A bracket on a robot's carriage must hold the moving end of a drag chain out over a cable trough beside the track. Datum is the slewing axis on the carriage deck's top face, with y negative toward the trough. The deck ends at y = −345 and has M8 threads at x = −340 and −260, y = −275 and −325. The chain's end bracket is centred at x = −385, y = −680, with four M6 holes on 40 × 150 mm. The fixed end lies on the trough's floor, 245 mm below the deck's top, and the chain may not bend tighter than a 125 mm radius. Chain and leads weigh about 17 kg. We build 300 a year.

The chain's seat must lie at least 250 mm above the trough's floor, or 5 mm above the deck. A flat 6 mm plate lying on the deck gives 251, and so a radius of 125.5. No spacer or step is needed.

The arm is laser-cut S235, 200 mm wide, and reaches out to y = −790. All 170 N acting 335 mm beyond the deck's edge gives 57 N m, or 47 MPa in the 200 × 6 section. Under that whole load it sags just under 3 mm, more than the 1 mm in hand, so the chain's loop then stands slightly higher than its end.

The outer end is folded down by 60 mm, which keeps that free edge straight across the chain's bracket. Four 9 mm holes take the deck screws. The bracket's M6 threads are tapped through the plate, so nobody has to hold nuts over the trough.

CAD program (FreeCAD, mm):

```python
"""Chain arm. Carries the drag chain's moving end over the trough. x = 0 here is the brief's x = -330; y and z are the brief's."""

import math
import FreeCAD as App
import Part
from FreeCAD import Vector

CLEAR = {4: 4.5, 5: 5.5, 6: 6.6, 8: 9, 10: 11, 12: 13.5, 14: 15.5, 16: 17.5, 20: 22}
TROUGH_Y = -680
CHAIN_END_SCREWS = (40, 150)
CHAIN_ARM = 6
CHAIN_ARM_WIDTH = 200
CHAIN_ARM_LIP = 60
CHAIN_ARM_Y = (-255, -790)
CHAIN_SCREWS, CHAIN_END = [(x, y) for x in (-10, 70) for y in (-275, -325)], (-55, TROUGH_Y)


def corners(size, centre=(0, 0)):
    return [(centre[0] + sx * size[0] / 2, centre[1] + sy * size[1] / 2) for sx in (-1, 1) for sy in (-1, 1)]


def folded(start, bend, top, lip, thickness, length):
    """A bent sheet along x: flat from y = start to y = bend, then down by the lip, with an inner radius of one thickness."""
    x = -length / 2
    inner, outer = thickness, 2 * thickness
    cy, cz = bend + outer, top - outer  # centre of the bend
    bottom = top - lip
    d = math.sqrt(0.5)

    p1 = Vector(x, start, top)
    p2 = Vector(x, cy, top)
    p3 = Vector(x, bend, cz)
    p4 = Vector(x, bend, bottom)
    p5 = Vector(x, bend + thickness, bottom)
    p6 = Vector(x, bend + thickness, cz)
    p7 = Vector(x, cy, top - thickness)
    p8 = Vector(x, start, top - thickness)

    profile = Part.Wire([
        Part.LineSegment(p1, p2).toShape(),
        Part.Arc(p2, Vector(x, cy - outer * d, cz + outer * d), p3).toShape(),
        Part.LineSegment(p3, p4).toShape(),
        Part.LineSegment(p4, p5).toShape(),
        Part.LineSegment(p5, p6).toShape(),
        Part.Arc(p6, Vector(x, cy - inner * d, cz + inner * d), p7).toShape(),
        Part.LineSegment(p7, p8).toShape(),
        Part.LineSegment(p8, p1).toShape(),
    ])
    return Part.Face(profile).extrude(Vector(length, 0, 0))


def drill(at, d):
    """Cylinders right through the flat of the arm."""
    return [Part.makeCylinder(d / 2, CHAIN_ARM + 2, Vector(x, y, -1)) for x, y in at]


arm = folded(CHAIN_ARM_Y[0], CHAIN_ARM_Y[1], CHAIN_ARM, CHAIN_ARM_LIP, CHAIN_ARM, CHAIN_ARM_WIDTH)
holes = drill(CHAIN_SCREWS, CLEAR[8])
# chain threads, M6
holes += drill(corners(CHAIN_END_SCREWS, CHAIN_END), 6)

result = arm.cut(holes)
Part.show(result)
```
